In each pole of a 2000 A circuit breaker the fixed contact sits on the front end of a copper bar, 60 × 20 mm, that runs out through the rear wall of a moulded case. Something must anchor that bar to the wall. Take the wall's inner face as datum.

- The bar's underside is 10 mm above the screw line, and its front end lies 19 mm in front of the wall.
- Two M6 × 20 screws come through the wall, 36 mm apart. Wall and washer take up 6.6 mm of their length.
- The closed contacts push the bar towards the wall with about 1.8 kN at the peak of a fault (six fingers at an estimated 297 N), 18 mm above the screw line.
- Moving fingers, which must not touch the anchor, come to 19 mm from the wall.
- The joint to the bar must stand the heat of a contact at full load.
- 9,000 pieces a year are needed.

The bar needs a shoulder that bears on the wall and gives its screws a thread. This is a plain copper block, 60 mm wide, 20 mm high and 16 mm deep, sawn from bar and tapped. It is brazed under the terminal and silvered with it. Copper on copper brazes well and expands alike when the contact heats up.

Full width gives a 60 × 20 mm seat on the wall. The fault thrust acts 8 mm above the seat's top edge, so it tips the block, and the screws must hold its foot back against the wall. The wall then bears on about the upper 9 mm of the seat, and its reaction lies 3 mm below the top edge, 7 mm above the screws. They pull with 1800 × 11 / 7 = 2.8 kN, or 1.4 kN each, which an M6 screw carries several times over. The wall takes 1.8 + 2.8 = 4.6 kN, and the pressure peaks at the top edge with 2 × 4600 / (60 × 9) = 17 MPa. Its glass-filled polyester stands over 100 MPa.

The depth of 16 mm serves two ends. The screws reach 20 − 6.6 = 13.4 mm into the block, more than twice their diameter. The front face also stays 3 mm behind the moving fingers. If they touched it, current would bypass the contact tips.

The model, in CadQuery:

```python
"""Terminal heel."""

import cadquery as cq

BAR_W = 60
BAR_T = 20
HEEL_SCREW_X = 18

result = (
    cq.Workplane("XZ")
    .rect(BAR_W, BAR_T)
    .pushPoints([(-HEEL_SCREW_X, 0), (HEEL_SCREW_X, 0)])
    .circle(6 / 2)
    .extrude(16)
)
```
